A small belt drive needs a lid against splashes and stray wires. 500 a year, outdoors.

Zero is the deck's top face at the screw's axis. The deck is rounded to 20.5 mm about that axis and to 15.2 about the motor's, 35.6 ahead. What turns under the lid:
- round the screw: a fixed ring of 19.0 radius up to 2.3, pulley and belt of 18.3 up to 13.8, a nut of 7.5 up to 18.5;
- round the motor: belt of 7.0 up to 13.3, a hub of 7.4 up to 18.6.

The deck has one M2.5 thread, 4 deep, 23 ahead, between the belt's runs; they leave 17 of width there. Three motor screws, 11 from the motor's axis to either side and ahead, lie sunk in slots 6.1 wide, 7.1 long and 1.8 deep in the deck's top. Walls stand 21 to either side of the screw and 18 beside the motor, where plates stand in to 16 from 8 up. Ahead, a connector's back stands 47 from the screw's axis at 5 up, and leans in to 46 at 20 up. The roof is at 16.8, with a channel 31 wide along the middle up to 22.2. The lid comes off when the belt is tensioned.

The roof leaves 3 mm over the belt but not over nut and hub, so the cap has two levels: a tray 15.6 mm high that follows the belt, and a ridge along the middle, 20.5 mm high, that rises into the channel. Inside they leave about 0.5 mm over the pulley and 0.6 over the hub. The tray's outer radius of 20.5 mm matches the deck and clears the side walls by 0.5.

A single screw has to hold it. A post of 5.6 mm stands on the deck between the belt's runs, so tightening squeezes the post and doesn't bend the skin. The head sinks 4 mm into the ridge, and an M2.5 × 20 then reaches 3.5 mm into the thread.

The rim crosses the slots of the three motor screws. Alone, it would leave gaps up to 1.2 mm wide and 1.8 deep beside their heads, where splashes get in. So the rim has a flat foot round the motor's end that covers the slots. Its radius of 15.2 mm matches the deck and reaches at least 0.6 beyond them. It is 1.3 thick and passes under the connector ahead. With the lid off, the screws are free.

PC-ABS is moulded with a 1.3 mm wall in a tool that opens and shuts at the rim. The skin has 1 degree of draft, and a fixed pin forms the screw's hole. Corners of tray and ridge have 0.7 mm inside and 2 outside, which keeps the wall even.

The model, in CadQuery:

```python
"""Belt cap."""

import math
import cadquery as cq


def sin(angle):
    return math.sin(math.radians(angle))


def cos(angle):
    return math.cos(math.radians(angle))


def polar(radius, angle, centre=(0, 0)):
    return centre[0] + radius * cos(angle), centre[1] + radius * sin(angle)


BELT_CENTRES = 35.64
CAP_WALL, CAP_ROOM, CAP_FRONT_ROOM, CAP_SHOULDER, CAP_RIDGE, RIDGE_ROOM = 1.3, 19.2, 9, 14.3, 19.2, 8.6
CAP_POST, CAP_POST_D, CAP_BLEND = 23, 5.6, 0.7
CAP_FOOT = 15.2  # as the deck round the motor: it covers the slots of the motor's screws
DRAFT = 1


def tangents(a, radius_a, b, radius_b):
    """Where the two outer tangents touch two circles: on a and b to the right of the way from a to b, then on b and a to the left."""
    way = math.degrees(math.atan2(b[1] - a[1], b[0] - a[0]))
    spread = math.degrees(math.acos((radius_a - radius_b) / math.dist(a, b)))
    return [polar(radius_a, way - spread, a), polar(radius_b, way - spread, b), polar(radius_b, way + spread, b), polar(radius_a, way + spread, a)]


def teardrop(a, radius_a, b, radius_b):
    way = math.degrees(math.atan2(b[1] - a[1], b[0] - a[0]))
    p, q, r, s = tangents(a, radius_a, b, radius_b)
    return (
        cq.Workplane("XY")
        .moveTo(*p)
        .lineTo(*q)
        .threePointArc(polar(radius_b, way, b), r)
        .lineTo(*s)
        .threePointArc(polar(-radius_a, way, a), p)
        .close()
    )


def belt_cap_body(wall):
    """The cap's skin (wall = CAP_WALL) or its room (0): a tray over the belt and a ridge over nut and hub, with an even wall round each corner."""
    blend = CAP_BLEND + wall
    shoulder = CAP_SHOULDER + wall
    side = RIDGE_ROOM + wall
    tray = (
        teardrop((0, 0), CAP_ROOM + wall, (0, BELT_CENTRES), CAP_FRONT_ROOM + wall)
        .extrude(shoulder, taper=DRAFT)
        .faces(">Z").edges().fillet(blend)
    )
    ridge = teardrop((0, 0), side, (0, BELT_CENTRES), side).extrude(CAP_RIDGE + wall, taper=DRAFT)
    body = tray.union(ridge).faces(">Z").edges().fillet(blend)
    # the ridge's root dips into the tray's blend at the front
    root = cq.selectors.BoxSelector(
        (-side, -side, shoulder - blend / 2),
        (side, BELT_CENTRES + side, shoulder + 0.1),
        boundingbox=True,
    )
    return body.edges(root).fillet(CAP_BLEND + CAP_WALL - wall)


top = CAP_RIDGE + CAP_WALL
result = (
    belt_cap_body(CAP_WALL)
    .union(cq.Workplane(obj=cq.Solid.makeCone(CAP_FOOT, CAP_FOOT - 0.1, CAP_WALL, cq.Vector(0, BELT_CENTRES, 0))))
    .cut(belt_cap_body(0))
    .union(cq.Workplane(obj=cq.Solid.makeCone(CAP_POST_D / 2, CAP_POST_D / 2 + 0.2, CAP_RIDGE - 4, cq.Vector(0, CAP_POST, 0))))
    .union(cq.Workplane(obj=cq.Solid.makeCone(3.8, 3.9, 4, cq.Vector(0, CAP_POST, CAP_RIDGE - 4))))
    .edges(cq.selectors.NearestToPointSelector((0, CAP_POST, CAP_RIDGE)))
    .fillet(CAP_BLEND)
    .cut(cq.Workplane(obj=cq.Solid.makeCone(2.5, 2.6, 4, cq.Vector(0, CAP_POST, top - 4))))
    .cut(cq.Workplane(obj=cq.Solid.makeCone(1.35, 1.6, top, cq.Vector(0, CAP_POST, 0))))
)
```
